Design the tip that touches the workpiece on a three-finger gripper. There are three per gripper, 300 a year.

Two parallel bars carry it and keep it upright. Datum is the inner pivot; the outer pivot is 16.5 mm further out at the same height. Pins are 4 e9. The bar ends are forks with a 5.2 mm gap, 9.9 mm thick overall, with round ends of 6.5 mm radius, and below the pivots they run from 26° inward, wide open, to 9° outward, shut.

The inner pivot travels between 14.1 and 56.2 mm from the gripper's axis. Round parts from 20 to 80 mm must be held, up to 1 kg, dry or oily, and long parts may reach down past the pivots. At 6 bar the grip force near the tip's end is up to 154 N a finger, wide open, but only 33 N on a 20 mm part. Stay within 75 mm above the pivots and 33 mm outward of the inner one. Mass counts, since the tips move fastest.

To reach a 20 mm part the grip face must stand at least 4.1 mm inside the inner pivot. With its rubber facing I put it at 9 mm, which closes to 10 mm across and still opens to 94.

The tip is 6061-T6, milled from both sides, grooved from the front and anodised. It is 14 mm thick at the pad and reaches 55 mm above the pivots. The pad is flat, 11 mm high, with seven cross grooves 0.45 mm deep to key the glue under a 2 mm rubber facing. Below it the face is hollow, 6 mm behind the facing at mid-height, where a short oily part can be cradled instead of held by friction alone. The chin at the bottom stays 2.5 mm behind the facing, so a long part up to 37 mm across meets the pads only. For a wider one the bars slope in below the tip, and an 80 mm part would meet them about 6 mm below the pivots. So for long parts wider than 37 mm the tip as drawn misses the need, and no tip can cure it, since the inner bars' lower ends stand only 38 mm apart. The gripper must change: the lower pivots of the inner bars have to move out from 25.5 to 47 mm from the axis, where the bars' lower ends clear an 80 mm part by 0.5 mm, with the outer bars, links and stroke laid out anew to suit. Until then, wider parts must be gripped with their ends above the pivots.

A long oily part is held by friction alone, and there a bare metal pad falls short. On a 20 mm part, three pads at 33 N and a friction of 0.1 carry 10 N, barely the 9.8 N that 1 kg weighs, with nothing left for the arm's movement. Twice the weight would take 65 N a pad, which the gripper doesn't have there. So each pad has a 2 mm facing of ribbed nitrile rubber, cut to 11 by 14 mm and bonded over the grooves after anodising. It adds 0.4 g. Rubber grips oily steel at a friction of about 0.3, where the pads carry 30 N, and even at 0.2 they carry 20 N. With the tips shut, neighbouring facings still stand 1.8 mm apart. Try the facing on the oiliest part before the whole batch is faced. The model below is the aluminium tip alone, since the facing is a piece of its own, and is still drawn for the gripper's present bars.

The lower end thins to a 5 mm tongue for the forks. Its shoulders follow the bars' round ends at 7 mm radius, 0.5 mm clear. A window and side pockets take out weight and leave a 5 mm back rib. Where the pocket deepens, 154 N at 11 mm puts only about 8 MPa on the rib.

CAD program (CadQuery, mm):

```python
"""Fingertip, without the rubber facing that is bonded to its pad. The origin is the inner pivot; x points outward, y up toward the tip's end, and z along the pins."""

import math
import cadquery as cq

PIVOT_SPAN = 16.5
PIVOT_D = 4
TONGUE_T = 5
BREAK = 0.3
LUG_R = 6.5
TIP_T, TIP_H = 14, 55
PAD_X, PAD_H, PAD_T = -7, 11, 5  # bare metal; the 2 mm facing brings the grip face to x = -9
HOLLOW_MID, CHIN_X = (-3, 22), -6.5  # the chin stays behind the pad, so that a long part clears it
BACK_TOP_X, HEEL = 4, (25, 3)
NOSE_R, HEEL_R, CHIN_R = 2.5, 0.5, 5
STEP_X, STEP_Y, LEDGE_Y = 10.5, 38.5, 10
TIP_POCKET_R, STEP_R, PAD_BACK_R = 2, 2.5, 1.5
SHOULDER_R, CUSP_R, HEEL_ANGLE, LIP_ANGLE = 7, 6, 50, 115
WINDOW_X, WINDOW_Y0, WINDOW_Y1, WINDOW_W = 5, 11, 35, 5.5
GROOVES, GROOVE_PITCH, GROOVE_DEPTH = 7, 1.4, 0.45
GROOVE_Y = [TIP_H - GROOVE_PITCH * (k + 1) for k in range(GROOVES)]


def polar(centre, radius, angle):
    return (centre[0] + radius * math.cos(math.radians(angle)), centre[1] + radius * math.sin(math.radians(angle)))


def corners(part, *points):
    """The part's upright edges that stand nearest to these points."""
    uprights = part.edges("|Z").vals()
    return part.newObject([min(uprights, key=lambda e: math.dist((x, y), (e.Center().x, e.Center().y))) for x, y in points])


def mouths(part):
    """The rims of the pivot holes."""
    return part.edges("%CIRCLE").filter(lambda e: abs(e.radius() - PIVOT_D / 2) < 0.01 and abs(e.Center().y) < 0.01)


def tangent_from(point, centre, radius, side):
    """Where a line from the point touches the circle."""
    way = math.degrees(math.atan2(point[1] - centre[1], point[0] - centre[0]))
    return polar(centre, radius, way + side * math.degrees(math.acos(radius / math.dist(point, centre))))


def tip_outline():
    """Pad, hollow, tongue and back, seen from the side."""
    spur, hollow_end, chin = tangent_from(HEEL, (PIVOT_SPAN, 0), LUG_R, -1), (CHIN_X, 0), (CHIN_X, -LUG_R)
    outline = (
        cq.Workplane("XY", origin=(0, 0, -TIP_T / 2))
        .moveTo(*spur)
        .lineTo(*HEEL)
        .lineTo(BACK_TOP_X, TIP_H)
        .lineTo(PAD_X, TIP_H)
        .lineTo(PAD_X, TIP_H - PAD_H)
        .threePointArc(HOLLOW_MID, hollow_end)
        .lineTo(*chin)
        .lineTo(PIVOT_SPAN, -LUG_R)
        .radiusArc(spur, -LUG_R)
        .close()
        .extrude(TIP_T)
    )
    for point, radius in (((BACK_TOP_X, TIP_H), NOSE_R), (chin, CHIN_R), (hollow_end, CHIN_R), (HEEL, HEEL_R)):
        outline = corners(outline, point).fillet(radius)
    return outline


def tip_pockets():
    """What is milled from each side to leave the back rib."""
    far_x, far_y, wall = HEEL[0] + 8, TIP_H + 8, PAD_X + PAD_T
    pockets = (
        cq.Workplane("XY", origin=(0, 0, TONGUE_T / 2))
        .polyline([(PAD_X - 8, far_y), (PAD_X - 8, TIP_H), (wall, TIP_H), (wall, STEP_Y), (STEP_X, STEP_Y), (STEP_X, LEDGE_Y), (far_x, LEDGE_Y), (far_x, far_y)])
        .close()
        .extrude(TIP_T)
    )
    pockets = corners(pockets, (wall, STEP_Y), (STEP_X, LEDGE_Y)).fillet(TIP_POCKET_R)
    pockets = corners(pockets, (STEP_X, STEP_Y)).fillet(STEP_R)
    return corners(pockets, (wall, TIP_H)).fillet(PAD_BACK_R)


def tip_relief():
    """What is milled from each side to leave the tongue: its shoulders follow the round ends of the bars."""
    e, f = (0, 0), (PIVOT_SPAN, 0)
    cusp = math.degrees(math.acos(PIVOT_SPAN / 2 / (SHOULDER_R + CUSP_R)))
    heel, lip, low = polar(f, SHOULDER_R, HEEL_ANGLE), polar(e, SHOULDER_R, LIP_ANGLE), -LUG_R - 8
    beyond, before = polar(heel, 14, HEEL_ANGLE - 90), polar(lip, 14, LIP_ANGLE + 90)
    return (
        cq.Workplane("XY", origin=(0, 0, TONGUE_T / 2))
        .moveTo(*heel)
        .lineTo(*beyond)
        .lineTo(beyond[0], low)
        .lineTo(before[0], low)
        .lineTo(*before)
        .lineTo(*lip)
        .radiusArc(polar(e, SHOULDER_R, cusp), SHOULDER_R)
        .radiusArc(polar(f, SHOULDER_R, 180 - cusp), -CUSP_R)
        .radiusArc(heel, SHOULDER_R)
        .close()
        .extrude(TIP_T)
    )


def tip_window():
    return (
        cq.Workplane("XY", origin=(0, 0, -TIP_T))
        .center(WINDOW_X, (WINDOW_Y0 + WINDOW_Y1) / 2)
        .slot2D(WINDOW_Y1 - WINDOW_Y0, WINDOW_W, 90)
        .extrude(2 * TIP_T)
    )


tip = tip_outline().cut(tip_window())
for milled in (tip_pockets(), tip_relief()):
    tip = tip.cut(milled).cut(milled.mirror("XY"))
tip = tip.edges(">Z or <Z").chamfer(BREAK)

tip = (
    tip.copyWorkplane(cq.Workplane("XY", origin=(0, 0, TIP_T / 2)))
    .pushPoints([(0, 0), (PIVOT_SPAN, 0)])
    .hole(PIVOT_D)
)
tip = mouths(tip).chamfer(BREAK)

grooves = (
    cq.Workplane("XY", origin=(0, 0, -TIP_T))
    .pushPoints([(PAD_X, y) for y in GROOVE_Y])
    .polygon(4, 2 * GROOVE_DEPTH)
    .extrude(2 * TIP_T)
)
result = tip.cut(grooves)
```
